A knitted glove on the healthy hand senses when the middle finger curls. A reed switch in a round capsule does it, and needs a holder on the back of the finger.

- Capsule: 6 mm across and 29 mm long, with a 3 mm cable already fixed to its rear end and a plug moulded on the cable's far end. Where the cable joins the capsule it has a sleeve 4.5 mm long, which tapers from 4.4 to 3.8 mm across. Its contact is 10 mm from the front tip and should not be covered.
- Capsule axis: 4.8 mm above the strap, in line with a magnet further along the finger.
- The holder sits on a fabric strap 15 mm wide, which covers its whole underside.
- The cable leaves toward the wrist and gets pulled in use.
- Nothing may snag on sleeves or bedding.
- No more than 12 mm high and 20 mm long.
- 30,000 a year.

The cable is fixed to the capsule and has a plug at its far end, so it cannot be threaded through a hole. A slot 3.2 mm wide along the underside lets it be laid in from below; pulling it back then draws the capsule into its pocket. The strap shuts the slot.

The pocket is 6.2 mm across and 14 mm deep. It holds about half the capsule and leaves the contact outside. It ends in a shoulder with a 4.6 mm opening, which clears the cable's sleeve, so a tug on the cable pulls the capsule against solid plastic and not out of the holder.

The block is 16 mm long, 15 mm wide like the strap, and 9.5 mm high, which leaves about 1.5 mm over the pocket. Its back is rounded and its cable end has a 2.2 mm radius, so that cloth slides over it from the wrist. The top and side edges of the open end have a 1 mm radius: a square edge there would stand 1.7 mm above the capsule and could catch a sleeve drawn on over the fingers. Below the radius 0.7 mm stays upright, about 0.5 mm of it the pocket's rim, so the radius can't be much larger.

It is injection moulded in ABS and parted 1 mm from the pocket's open end, where that end's radius begins. One core pin forms the pocket, and the cavity forms the slot, which widens toward the cable end to release.

CAD program (CadQuery, mm):

```python
"""Switch housing. The cable is laid in through the slot in the sole, which the strap then shuts, and draws the reed switch back into its pocket."""

import cadquery as cq

RIB_DRAFT = 0.5
PLAY = 0.2  # between moulded pieces that slip together
CORD_D = 3
SENSOR_W = 15
SENSOR_H = 9.5
SWITCH_L = 16
SENSOR_BLEND = 2.2
MOUTH_BLEND = 1  # top and sides of the open end; the mould parts where it begins
REED_D = 6
REED_Z = 4.8


def sensor_block(long):
    """A round-backed block on z = 0, along X from the origin."""
    profile = (
        cq.Sketch()
        .polygon([
            (-SENSOR_W / 2, 0),
            (SENSOR_W / 2, 0),
            (SENSOR_W / 2 - 1.5, SENSOR_H),
            (1.5 - SENSOR_W / 2, SENSOR_H),
            (-SENSOR_W / 2, 0),
        ])
        .vertices(">Y")
        .fillet(4.5)
    )
    return (
        cq.Workplane("YZ")
        .placeSketch(profile)
        .extrude(long, taper=RIB_DRAFT)
        .faces(">X")
        .edges("not <Z")
        .fillet(SENSOR_BLEND)
    )


seat, deep = (REED_D + PLAY) / 2, SWITCH_L - 2
pocket = (
    cq.Workplane("XY", origin=(0, 0, REED_Z))
    .polyline([(0, 0), (0, seat + 0.13), (deep, seat), (deep, 2.35), (SWITCH_L, 2.3), (SWITCH_L, 0)])
    .close()
    .revolve(360, (0, 0, 0), (1, 0, 0))
)

slot = (CORD_D + PLAY) / 2
cable_slot = (
    cq.Workplane("XY")
    .polyline([(0, -slot), (SWITCH_L, -slot - 0.15), (SWITCH_L, slot + 0.15), (0, slot)])
    .close()
    .extrude(REED_Z)
)

housing = (
    sensor_block(SWITCH_L)
    .faces("<X")
    .edges("not <Z")
    .fillet(MOUTH_BLEND)
    .cut(pocket)
    .cut(cable_slot)
)

result = housing
```
